Between the end cap of a small motor and the plastic floor below it there is a gap of 1.0 mm. Fill it with something that keeps the motor pressed lightly upward into its seat, stops rattle and does not conduct.

The end cap is 6.6 mm across. Taking the motor's axis as datum, the floor is flat from 3.3 mm on the board's side to 1.8 mm on the other, where it steps up, and about 7 mm across. The piece must stay on the floor while the case is closed by hand. The gap varies a little from case to case. Quantity: 100,000 a year.

A gap that varies wants a soft piece thicker than the gap. Self-adhesive foam 1.5 mm thick is squeezed by 0.5 mm, a third of its height, so it still presses when the gap is a little larger. Foam also insulates, and its adhesive holds it to the floor during closing.

It is die cut to 4 x 5 mm. That fits on the flat part of the floor, clear of the step, with room for placing by hand, and lies under the end cap. Corners of 0.5 mm radius lift less easily than sharp ones.

CAD program (build123d, mm):

```python
"""Insulating pad. The origin is the middle of its underside, 0.5 mm from the motor's axis toward the board (-x)."""

from build123d import *

PAD_L = 4
PAD_W = 5
PAD_R = 0.5
PAD_T = 1.5

with BuildPart() as pad:
    with BuildSketch():
        RectangleRounded(PAD_L, PAD_W, PAD_R)
    extrude(amount=PAD_T)

result = pad.part
```
